At the front of a robot's base, a cover has to close the body and carry its bumper. Datum is the floor under the body's centre; x forward, y left.

The side covers end at x = 141 with outer faces at y = ±200. Yours laps over them and shares their M4 screws at x = 128, z = 104 and 150. The base plate, at z = 70 to 76, reaches x = 208 with corners of R58. A scanner looks out over the top, so nothing may rise above z = 170. Its shelf, at z = 168 to 170, reaches x = 210 and y = ±199.5, with corners of R58.

The bumper's backing bears on the front between z = 24 and 56. Two 4.2 mm tapping screws at y = ±60, z = 40 hold it from behind, and a 10 mm spigot for its lead enters at y = 0, z = 40. The bumper itself is glued on at the same height, along each side from x = 138 and round the corners, where its inside radius is 60 mm. A 22 mm floor lamp sits at y = 0, z = 105.

Against an obstacle the wheels can push with 175 N. Sills are up to 8 mm high. 120 a year.

This is a U-shaped sheet of 1.5 mm aluminium 5052, lasered flat, rolled at two corners and painted. Its inner faces lie on the side covers at y = ±200, and its sides run back to x = 122. That makes a lap of 19 mm, with the shared screws inside it.

The front stands at x = 212, and the corners have 60 mm outside radius. They follow the base plate and the bumper, and stiffen the sheet against the 175 N, which the bumper's backing spreads over the front. The base plate's edge lies only 2.5 mm behind the sheet, 14 mm above the bumper, and limits how far it is pushed in there.

It reaches from z = 20, above the sills, to 170, just under the scanner's view. There it clears the scanner's shelf by 0.5 mm. The lead's hole is 10.5 mm, so the spigot lines it and the lead never touches the sheet. The lamp's hole is 22.3 mm. The outline's edges are broken by 0.3 mm before painting.

The model, in CadQuery:

```python
"""Nose."""

import cadquery as cq

HALF = 200
SEAM = 122
SKIN = 1.5
EDGE_BREAK = 0.3  # on the outline's edges; the round holes are left as cut
SKIRT_Z = 20
NOSE_X = 212
NOSE_R = 60
NOSE_Z = 170
BUMPER_Z = (24, 56)
BOW_SCREW_Y = 60
BOW_SPIGOT = 10
POST_X = 128  # the covers' screws: x on the sides
SKIRT_SCREWS = (104, 150)
CLEAR = {2: 2.4, 2.5: 2.9, 3: 3.4, 4: 4.5, 5: 5.5, 6: 6.6, 8: 9, 10: 11}
LAMP_Z, LAMP_D = 105, 22.3


def rounded_block(front, half, r):
    """A block from the seam to the front, with its two front corners rounded."""
    return (
        cq.Workplane("XY", origin=(SEAM, 0, SKIRT_Z))
        .box(front - SEAM, 2 * half, NOSE_Z - SKIRT_Z, centered=(False, True, False))
        .edges("|Z and >X")
        .fillet(r)
    )


def make_nose():
    bumper_z = sum(BUMPER_Z) / 2
    nose = rounded_block(NOSE_X, HALF + SKIN, NOSE_R).cut(
        rounded_block(NOSE_X - SKIN, HALF, NOSE_R - SKIN)
    )

    side_holes = (
        cq.Workplane("XZ")
        .pushPoints([(POST_X, z) for z in SKIRT_SCREWS])
        .circle(CLEAR[4] / 2)
        .extrude(HALF + 2 * SKIN, both=True)
    )
    front = cq.Workplane("YZ", origin=(NOSE_X - 2 * SKIN, 0, 0))
    lamp_hole = front.center(0, LAMP_Z).circle(LAMP_D / 2).extrude(3 * SKIN)
    bumper_lead = front.center(0, bumper_z).circle((BOW_SPIGOT + 0.5) / 2).extrude(3 * SKIN)
    bow_screws = (
        front.pushPoints([(-BOW_SCREW_Y, bumper_z), (BOW_SCREW_Y, bumper_z)])
        .circle(CLEAR[4] / 2)
        .extrude(3 * SKIN)
    )
    nose = nose.cut(side_holes).cut(lamp_hole).cut(bumper_lead).cut(bow_screws)

    # Where the outline of the sheet meets its two faces
    return (
        nose.faces("<X or <Z or >Z")
        .edges()
        .filter(lambda e: e.Length() > 2 * SKIN)
        .chamfer(EDGE_BREAK)
    )


result = make_nose()
```
